Design the part of a hand caulking gun that holds the cartridge and turns on the drive housing without limit. The cartridge is 49 mm across and 215.5 mm long with a 15 mm neck; it drops in sideways, must stay in overhead, and pushes forward with up to 1.65 kN. Behind it a push disc, 40 mm across and 11 mm deep, must fit when drawn back.

Take the housing's front face on the rod's axis as datum. The housing is two halves, parted along the rod's axis, that close round this part. It has a 52.4 mm opening with a lip 4 mm thick, bevelled by 1.8 mm at its front edge and rounded to 1 mm at its rear edge, and behind that a 58.8 mm bore. A 55 × 2 mm O-ring between the two parts must hold the angle. A 14 mm plain washer presses 9.7 mm behind the datum with up to 19 N. The 7 mm feed rod passes through and needs a bearing here for 430 N of side load. Volume is 100,000 a year; expect damp and white spirit.

An open trough lets the cartridge drop in sideways, and one PA6-GF30 moulding can combine it with the front wall and the swivel hub. The mould opens towards the trough's mouth; a side core forms the hub's hollow.

- **Trough.** It has a 50.5 mm bore, a 2.75 mm wall and beaded edges. The 1.65 kN pull loads the hub's neck hardest, with an estimated 47 MPa that is still to be tested.
- **Grip on the tube.** Two 49 mm hoops centre it, and their ends close 0.25 mm over each side.
- **Length.** From rear wall to front seat is 231.5 mm: cartridge, disc and 5 mm to spare.
- **Front wall.** It is 11 mm thick at the mouth and 10 mm at the trough's floor, cored to two skins, with a 22 mm slot for the neck.
- **Hub.** A 58 mm collar runs behind the lip and carries the O-ring's groove, which squeezes the cord to 1.75 mm. The hollow hub is ribbed, and the rod bears in a 7.3 mm bore over 10 mm.

CAD program (CadQuery, mm):

```python
"""Cradle. The rod's axis is Z, nozzle up, and the trough opens toward -X. The brief's datum, the housing's front face, lies at Z = 227.5 (NOSE_Z)."""

from math import cos, radians, sin, sqrt, tan
import cadquery as cq

DRAFT, TURNED_DRAFT = 0.6, 3  # on flat faces, and on the ends of round ones
WALL = 2.6
ROOT_FILLET = 0.7
CARTRIDGE_D = 49
NOSE_Z = 227.5
COLLAR_R = 32
LIP = 4
LIP_R = 26.2
RIB = 2.4
GUIDE_D = 7.3
GUIDE_L = 10
TROUGH_R, TROUGH_BORE_R, FLARE, FLARE_Z = 28, 25.25, 3.2, 253
FLANGE_Z, SEAT_Z, FRONT_Z, FRONT_DRAFT, SLOT_W = 231, 462.5, 474, 2, 22
BEAD_W, BEAD_T, BEAD_Y, BEAD_BEND = 7, 5, 26.8, 60
BEAD_PATH = [(-11, FLANGE_Z - 1), (-11, 272), (-4.5, 300), (-4.5, 404), (-16.5, 449), (-16.5, FRONT_Z + 1)]
POCKET_Y, POCKET_W, POCKET_Z, POCKET_H = 19, 11, 468.2, 5
PIP_R, PIP_H, PIP_Z, FRONT_ROUND = 2, 0.25, 470.5, 1  # the pips are as low as the mould strips
HOOP_Z, HOOP_W, BARB, BARB_LEAD = (265, 425), 5, 0.25, 15  # two hoops centre the cartridge, and their ends snap over it
HUB_Z, HUB_R, HUB_WALL, HUB_BOSS_R, HUB_PLAY, HUB_RIBS = 217.8, 29, 4, 7, 0.2, 4
FLANGE_FILLET, COLLAR_FILLET = 2.5, 1
GLAND = 1.75
GROOVE_Z = 218.8
GROOVE_W = 2.5
SLOPE = tan(radians(DRAFT))
TURNED_SLOPE = tan(radians(TURNED_DRAFT))


def slanted(angle, along, off, origin=(0, 0)):
    """The point so far along a line at that angle, and so far to its left."""
    c, s = cos(radians(angle)), sin(radians(angle))
    return origin[0] + along * c - off * s, origin[1] + along * s + off * c


def outline(*points):
    """A polygon; a third number rounds that corner."""
    corners = [p[:2] for p in points]
    shape = cq.Sketch().polygon([*corners, corners[0]])
    for x, y, r in (p for p in points if len(p) == 3):
        shape = shape.vertices(cq.selectors.NearestToPointSelector((x, y, 0))).fillet(r).reset()
    return shape


def turned(*points):
    """An outline of radius and height, revolved about Z."""
    return cq.Workplane("YZ").placeSketch(outline(*points)).revolve(360, (0, 0, 0), (0, 1, 0))


def u_outline(r, z, shift=0):
    """A half round at height z, whose legs open toward -X."""
    x, y = shift + r * sin(radians(DRAFT)), r * cos(radians(DRAFT))
    return (
        cq.Workplane("XY", origin=(0, 0, z))
        .moveTo(x, -y)
        .threePointArc((shift + r, 0), (x, y))
        .lineTo(-35, r + 35 * SLOPE)
        .lineTo(-35, -r - 35 * SLOPE)
        .close()
    )


def trough(r, low):
    """A U section that flares at its rear end."""
    sections = [u_outline(r, FLARE_Z + (low - FLARE_Z) * share, FLARE * share ** 2).val() for share in (0, 0.5, 1)]
    flare = cq.Workplane(obj=cq.Solid.makeLoft(sections))
    return u_outline(r, FLARE_Z).extrude(FRONT_Z + 1 - FLARE_Z).union(flare)


def bead_line(y=0):
    """The beads' centre line, with its corners rounded."""
    line = cq.Workplane("XZ", origin=(0, y, 0)).moveTo(*BEAD_PATH[0])
    for points in zip(BEAD_PATH, BEAD_PATH[1:], BEAD_PATH[2:]):
        before, corner, after = (cq.Vector(*p) for p in points)
        back, ahead = (before - corner).normalized(), (after - corner).normalized()
        reach = BEAD_BEND / tan(back.getAngle(ahead) / 2)
        start, end = corner + back * reach, corner + ahead * reach
        line = line.lineTo(start.x, start.y).tangentArcPoint((end.x, end.y), relative=False)
    return line.lineTo(*BEAD_PATH[-1])


def behind_beads():
    """All that lies on the trough's side of the beads' centre line."""
    return bead_line().lineTo(80, BEAD_PATH[-1][1]).lineTo(80, BEAD_PATH[0][1]).close().extrude(80, both=True)


def hoops():
    """Two low ribs round the trough. They reach past the cartridge's widest line, and end in a lead-in."""
    r = CARTRIDGE_D / 2
    barb = (-sqrt(r * r - (r - BARB) ** 2), r - BARB)
    mouth = slanted(180 - BARB_LEAD, 30, 0, barb)
    rear, front = (
        turned((r, z - HOOP_W / 2), (TROUGH_R, z - HOOP_W / 2 - 0.4), (TROUGH_R, z + HOOP_W / 2 + 0.4), (r, z + HOOP_W / 2))
        for z in HOOP_Z
    )
    opening = (
        cq.Workplane("XY")
        .polyline([barb, mouth, (mouth[0], -mouth[1]), (barb[0], -barb[1])])
        .close()
        .extrude(FRONT_Z)
    )
    return rear.union(front).cut(opening)


def cradle_room():
    """Room for the cartridge, the nozzle's slot, and the coring under the slot."""
    room = (
        cq.Workplane("XZ")
        .polyline([(-40, FLANGE_Z - (COLLAR_R + 40) * SLOPE), (COLLAR_R, FLANGE_Z), (COLLAR_R, SEAT_Z - (COLLAR_R - CARTRIDGE_D / 2) * SLOPE),
                   (-40, SEAT_Z + (CARTRIDGE_D / 2 + 40) * SLOPE)])
        .close()
        .extrude(40, both=True)
        .intersect(trough(TROUGH_BORE_R, FLANGE_Z - 1))
        .faces(">Z").edges("not <X").fillet(ROOT_FILLET)
    )
    slot = u_outline(SLOT_W / 2, SEAT_Z - 1).extrude(FRONT_Z + 2 - SEAT_Z)
    coring = (
        cq.Workplane("YZ", origin=(0, 0, POCKET_Z))
        .rect(SLOT_W - 1, POCKET_H)
        .extrude(TROUGH_BORE_R - 2, taper=DRAFT)
    )
    # A low pip on each side of the slot
    pips = (
        cq.Workplane("XY")
        .pushPoints([(BEAD_PATH[-1][0], side * (SLOT_W / 2 + PIP_R - PIP_H), PIP_Z) for side in (-1, 1)])
        .sphere(PIP_R)
    )
    return room.union(slot).union(coring).cut(hoops()).cut(pips)


def hub_room():
    """The ribbed hollow of the hub and the rod's bore."""
    hollow = cq.Sketch().circle(LIP_R - HUB_PLAY - HUB_WALL).circle(HUB_BOSS_R, mode="s")
    for i in range(HUB_RIBS):
        hollow = hollow.rect(2 * LIP_R, RIB, angle=(90 + 180 * i) / HUB_RIBS, mode="s")
    bore = turned((0, HUB_Z), (GUIDE_D / 2 + 0.3, HUB_Z), (GUIDE_D / 2, FLANGE_Z - GUIDE_L), (GUIDE_D / 2, FLANGE_Z), (0, FLANGE_Z))
    return (
        cq.Workplane("XY", origin=(0, 0, HUB_Z))
        .placeSketch(hollow)
        .extrude(NOSE_Z - HUB_Z - 0.5, taper=1)
        .union(bore)
    )


def cradle_outside():
    neck, lip_z, crest, gland = LIP_R - HUB_PLAY, NOSE_Z - LIP - 0.02, BEAD_PATH[-1][0], COLLAR_R - WALL - GLAND
    drop = 60 * tan(radians(FRONT_DRAFT))
    roof = [
        cq.Workplane("XZ")
        .polyline([(crest - 60, FRONT_Z - side * drop), (crest + 60, FRONT_Z + side * drop), (crest + 60, HUB_Z), (crest - 60, HUB_Z)])
        .close()
        .extrude(80, both=True)
        for side in (-1, 1)
    ]
    cradle = (
        trough(TROUGH_R, FLANGE_Z - 0.5)
        .intersect(roof[0])
        .faces(">Z").edges("not <X").fillet(FRONT_ROUND)
        .intersect(behind_beads())
    )
    # Front wall
    wall = cq.Workplane("XY", origin=(crest, 0, SEAT_Z - 1)).rect(BEAD_W, 2 * BEAD_Y).extrude(FRONT_Z + 2 - SEAT_Z)
    cradle = cradle.union(wall)
    # Beads along both edges
    section = cq.Sketch().rect(BEAD_W, BEAD_T).vertices().fillet(1.8).reset()
    for y in (-BEAD_Y, BEAD_Y):
        bead = (
            cq.Workplane("XY", origin=(BEAD_PATH[0][0], y, BEAD_PATH[0][1]))
            .placeSketch(section)
            .sweep(bead_line(y))
        )
        cradle = cradle.union(bead)
    for side in roof:
        cradle = cradle.intersect(side)
    # Flange, and the hub behind it: a narrower neck turns inside the housing's lip, and a grooved collar runs behind the lip
    flange = turned((0, HUB_Z), (HUB_R, HUB_Z), (HUB_R, GROOVE_Z - 0.1), (gland, GROOVE_Z, 0.3), (gland, GROOVE_Z + GROOVE_W, 0.3), (HUB_R, GROOVE_Z + GROOVE_W + 0.1),
                    (HUB_R, lip_z - (HUB_R - LIP_R) * TURNED_SLOPE, 0.5), (neck, lip_z + HUB_PLAY * TURNED_SLOPE, COLLAR_FILLET),
                    (neck, NOSE_Z + HUB_PLAY, FLANGE_FILLET), (COLLAR_R, NOSE_Z + HUB_PLAY + (COLLAR_R - neck) * TURNED_SLOPE), (COLLAR_R, FLANGE_Z, 1), (0, FLANGE_Z))
    # A pocket cores each prong of the front wall
    pockets = (
        cq.Workplane("ZY", origin=(TROUGH_R, 0, POCKET_Z))
        .pushPoints([(0, -POCKET_Y), (0, POCKET_Y)])
        .rect(POCKET_H, POCKET_W)
        .extrude(TROUGH_R - crest - 0.5, taper=DRAFT)
    )
    return cradle.union(flange).cut(pockets)


result = cradle_outside().cut(cradle_room()).cut(hub_room())
```
